A rubber flap closes the exhaust port of a vacuum pump. The stop lies on top of it, clamps its root and limits how far it lifts.

Both sit in an oil-filled well, 54 mm long, 20 mm wide and 7 mm deep. Take x along the well from its middle. The flap is 50 × 17 × 2 mm and centred in the well; the port under it is 10 mm wide, at x = −15. Two M4 cap screws with 7 mm heads stand at x = 6 and 16. They pass through a steel spacer, 1.5 mm thick and 9 mm wide, that fills a window in the flap from x = 1.5 to 20.5. The screws must clamp the stop onto this spacer and squeeze the rubber round it.

Let the flap rise about 2 mm over the port's centre. It opens some 47 times a second, in mineral oil at about 75 °C. Allow for 0.14 MPa over the port, or 11 N. We need 6,000 a year, two per pump.

One strip does both jobs: a flat foot clamps, and a tail bent up by 10° limits the lift. It is laser cut from 1.5 mm DC01 and bent once, which needs no tool of its own. Oil protects the bare steel.

The foot is 25 mm long and 16 mm wide. It overlaps the spacer's window by 3.5 mm on each side, so it presses on rubber all round, and it leaves 2 mm to each side wall of the well.

The bend starts at the well's middle, 2.5 mm clear of the nearer screw head, so both heads sit flat. Over the port's centre the tail's underside has risen 14.7 × tan 10° = 2.6 mm from a start of 1.5 mm. The flap's top lies at 2 mm, which leaves it 2.1 mm of lift.

With 11 N over the port, the strip bends at the edge of the screw head: 11 × 17.5 / (16 × 1.5² / 6) = 32 MPa, low for mild steel. The screw holes are 4.5 mm.

CAD program (build123d, mm):

```python
"""Flap stop."""

from build123d import *

WELL_X = -9
FLAP_SCREWS = (-3, 7)
FLAP_L = 50
FLAP_W = 17
STOP_T = 1.5
STOP_ANGLE = 10
FLAP_HOLES = [(x - WELL_X, 0) for x in FLAP_SCREWS]

with BuildPart() as stop:
    with BuildSketch(Plane.XZ):
        with BuildLine():
            foot = Line((FLAP_L / 2, STOP_T / 2), (0, STOP_T / 2))
            bend = JernArc(foot @ 1, foot % 1, 1.5 * STOP_T, -STOP_ANGLE)
            PolarLine(bend @ 1, FLAP_L / 2 - 2, 180 - STOP_ANGLE)
        trace(line_width=STOP_T)
    extrude(amount=FLAP_W / 2 - 0.5, both=True)
    with Locations(FLAP_HOLES):
        Hole(2.25)

result = stop.part
```
